A small servo tilts the pilot's camera behind an ROV's dome. Its mount is bolted to the front of the electronics tray. Datum: the tilt axis, which is x; y aft, z up, in mm.
- Tray bulkhead: a flat face at y 32, with M3 threads at x 0, z ±14.
- Servo: body 22.8 long (y -5.5 to 17.3) and 11.6 high, put in from +x. The inner faces of its ears lie at x 8, with screws of 2.2 at y -8 and 19.8.
- Torque: 0.13 N m at most.
- A memory card, 11 wide, is drawn forward past the mount at x below -1.5. Keep 18 of height free there.
- Dry air. 500 a year.

The servo needs a frame round its body and a foot at right angles to it. At 500 a year that doesn't repay a mould, so I print it in nylon powder, which needs no supports and holds small tapping screws.

The frame is a 6 mm plate from x 2 to 8, so the servo's ears land on its outer face. The opening has 0.3 mm of play all round and leaves 2.9 mm of plate above and below. Pilot holes of 1.7 mm take the ear screws.

The foot is 4 mm thick and 37 mm high, with clear holes for the two M3 screws. At 28 mm apart, they see less than 5 N from the servo's torque. On the card's side I cut the foot away over 18 mm of height, and the upper and lower ends still hold round the screws.

The part in CadQuery (millimetres):

```python
"""Servo mount."""

import cadquery as cq

CLEAR = {2: 2.4, 2.5: 2.9, 3: 3.4, 4: 4.5, 5: 5.5, 6: 6.4, 10: 10.2, 12: 12.2}
MAIN = dict(bore=101.6, land=103.6, outside=114.3, length=298, opening=84, circle=108, face_ring=92)
LIP_T = 7
CAP_Y = MAIN["length"] / 2 + LIP_T
DOME_RIM_T = 3
TRAY_T = 6
TRAY_Y = (-121, 104)
CARD_WAY_X, CARD_WAY_H = -1.5, 18  # notch in bulkhead and servo mount, through which the card is drawn
TILT_Y = -CAP_Y - DOME_RIM_T
SERVO_SIZE = (22.8, 11.6, 22)
SERVO_EARS_Y = (-8, 19.8)

SIDES = (1, -1)
MOUNT_FOOT_Y = TRAY_Y[0] - TRAY_T - TILT_Y
MOUNT_SCREW_Z, MOUNT_FOOT_T = 14, 4

length, width, _ = SERVO_SIZE
MID_Z = (False, False, True)

plate = (
    cq.Workplane("XY", origin=(2, -11.5, 0))
    .box(6, MOUNT_FOOT_Y + 11.5, 18, centered=MID_Z)
    .edges("|X and <Y")
    .fillet(7)
)
foot = cq.Workplane("XY", origin=(-5, MOUNT_FOOT_Y - MOUNT_FOOT_T, 0)).box(
    13, MOUNT_FOOT_T, 2 * (MOUNT_SCREW_Z + 4.5), centered=MID_Z
)
card_way = cq.Workplane("XY", origin=(-10, 0, 0)).box(
    CARD_WAY_X + 10, MOUNT_FOOT_Y, CARD_WAY_H, centered=MID_Z
)
servo = cq.Workplane("XY", origin=(0, -5.8, 0)).box(10, length + 0.6, width + 0.6, centered=MID_Z)
ear_holes = (
    cq.Workplane("YZ", origin=(8, 0, 0))
    .pushPoints([(y, 0) for y in SERVO_EARS_Y])
    .circle(1.7 / 2)
    .extrude(-6)
)
foot_holes = (
    cq.Workplane("XZ", origin=(0, MOUNT_FOOT_Y, 0))
    .pushPoints([(0, s * MOUNT_SCREW_Z) for s in SIDES])
    .circle(CLEAR[3] / 2)
    .extrude(MOUNT_FOOT_T)
)

result = plate.union(foot).cut(card_way).cut(servo).cut(ear_holes).cut(foot_holes)
```
